While a wafer tool travels on its isolation frame, a hand screw presses against each side of its body. This part holds that screw.

Origin: the seat's inner edge, nearest the tool; x away from the tool, z up.
- Seat: level, 76.2 mm wide and 100 mm long, with four M8 bolts at x = 24 and 86, 40 mm apart across; heads 13 mm
- Tool's side at x = -28 mm; a block 28.6 mm high fills the space below the screw, up to x = 0
- Screw: M10, level, 70 mm above the seat, on the middle line
- Tightened by hand on a 50 mm star knob, about 5 N·m, so roughly 2.5 kN
- Two 4.76 mm gussets, 65.4 mm apart on centres, brace the part on the side away from the tool
- The tool's ledge is 240 mm above the seat
- Removed after transport and kept for the next move
- 80 a year

The screw pushes the part away from the tool, so its foot points that way too. The foot's far end then presses on the seat, and the inner bolts, 76 mm from it, hold against 2.5 kN x 70 mm with about 1.2 kN each.

The shape is an angle bent from 6.35 mm steel plate, 76.2 mm wide like the seat, with a 100 mm foot and a 124 mm upright. Alone, the upright would see 2500 x 56 / (76.2 x 6.35²/6), about 270 MPa just above the bend, and would yield. It relies on the gussets, and the part leaves their places free.

The inside radius is 8 mm, so the bend ends 14.4 mm from the upright's front. The first bolts' heads begin at 17.5 mm and sit flat. The four bolt holes are 9 mm.

The M10 thread is cut straight into the upright, where 6.35 mm gives four turns. The angle is drilled, tapped and zinc plated with its gussets welded on, so welding cannot shift the thread.

CAD program (OpenSCAD, mm):

```openscad
// Shipping angle.

$fn = 96;

LOCK_W = 76.2;
LOCK_L = 100;
LOCK_H = 124;
LOCK_T = 6.35;
LOCK_R = 8;
LOCK_ROWS = [24, 86];
LOCK_PITCH = 40;
LOCK_HOLES = [for (x = LOCK_ROWS, s = [-1, 1]) [x, s * LOCK_PITCH / 2]];  // two pairs, 20 mm either side of the middle line
CLAMP_Z = 70;
CLAMP_D = 10;
CLEARANCE = 9;  // M8, ISO 273, medium
eps = 0.01;

// Rectangle a by b with its corner at the origin rounded.
module rounded_corner(a, b, r) {
    hull() {
        translate([r, r]) circle(r);
        polygon([[r, 0], [a, 0], [a, b], [0, b], [0, r]]);
    }
}

// Sheet bent to an L: its heel at the origin, legs a along x and b along y.
module bent_angle(a, b, t, r) {
    difference() {
        rounded_corner(a, b, r + t);
        translate([t, t]) rounded_corner(a, b, r);
    }
}

// Hole up from the origin, open at both ends.
module drill(d, depth) {
    translate([0, 0, -eps]) cylinder(d = d, h = depth + 2 * eps);
}

difference() {
    rotate([90, 0, 0])
        linear_extrude(LOCK_W, center = true)
            bent_angle(LOCK_L, LOCK_H, LOCK_T, LOCK_R);

    for (p = LOCK_HOLES)
        translate(p) drill(CLEARANCE, LOCK_T);

    translate([0, 0, CLAMP_Z])
        rotate([0, 90, 0]) drill(CLAMP_D, LOCK_T);
}
```
